Radios and a camera's connections sit in a plastic tray under a flat metal hood, out in the rain on a mast. The joint between tray and hood needs a seal. 40 a year.

From a datum on the tray's centre line, x forward:
- The tray's outline is a rectangle from x = -15 to 98, 130 mm wide with 5 mm corners, joined by a circle of 46 mm radius about x = 83.
- Its walls are 2.4 mm thick, and end 2 mm below the hood.
- Four 10 mm columns at x = 14 and 88, y = ±58, reach up to the hood. Studs through them, with nuts below, hold the tray.
- The hood is flat for at least 3 mm beyond the tray's outline.
- The tray is a print and not quite flat. It is taken off for repairs, and the seal should stay on the hood.

A printed rim is uneven, so the seal must be soft. I use closed-cell foam sheet, 3 mm thick, which the columns let the nuts squeeze to 2 mm. That third of its thickness takes up the print's waviness, and the nuts cannot crush it further.

The ring follows the tray's outline. It reaches 2 mm outside it and 4 mm inside, so it is 6 mm wide over a wall of 2.4 mm, and would still cover the wall if it were stuck on 1 mm out of place. The columns allow less: the foam clears them by only 0.2 mm, and foam caught on top of one would hold it off the hood. So the ring is laid on the tray's rim round the columns, adhesive up, and the hood is lowered onto it with the studs in their holes.

Round cut-outs of 10.4 mm clear the columns. They open toward the inside and leave 3.8 mm of foam unbroken on the outside, so the seal runs on unbroken outside the studs. The stud holes themselves lie inside the ring and open under the tray, and the ring can't seal them: past plain washers, water would creep up the studs and in over the columns' tops. So I ask the tray's designer for an M4 sealing washer under each nut, its rubber against the tray, where the nut squeezes it over the hole and round the thread. It may be 10 mm across and, squeezed, 1.5 mm thick at most: the studs stand 7 mm out below the tray, and a lock nut takes 5 mm of that. The tray must not go out in the rain without these washers. The ring stays the same, and the model below holds only the ring.

The ring is cut in one piece, without a joint that could leak. Cutting it flat by laser needs no die for 40 a year. An adhesive face holds it to the hood when the tray comes off.

The part in CadQuery (millimetres):

```python
"""Head gasket."""

import cadquery as cq

GASKET_FREE = 3
BOX_REAR = -15
BOX_FRONT = 98
BOX_W = 130
CAMERA_X = 83
CAMERA_D = 88
BOX_NOSE_R, BOX_R = CAMERA_D / 2 + 2, 5
BOX_STUDS = [(x, y) for x in (14, 88) for y in (-58, 58)]
COLUMN_D = 10


def box_outline(inset):
    """The head box from above, so far inside its outer face: a rectangle with a round nose over the camera."""
    nose = cq.Workplane("XY").center(CAMERA_X, 0).circle(BOX_NOSE_R - inset).extrude(GASKET_FREE)
    return (
        cq.Workplane("XY")
        .center((BOX_REAR + BOX_FRONT) / 2, 0)
        .rect(BOX_FRONT - BOX_REAR - 2 * inset, BOX_W - 2 * inset)
        .extrude(GASKET_FREE)
        .edges("|Z")
        .fillet(BOX_R - inset)
        .union(nose)
    )


outside, inside = box_outline(-2), box_outline(4)
studs = cq.Workplane("XY").pushPoints(BOX_STUDS).circle(COLUMN_D / 2 + 0.2).extrude(GASKET_FREE)
gasket = outside.cut(inside).cut(studs)

result = gasket
```
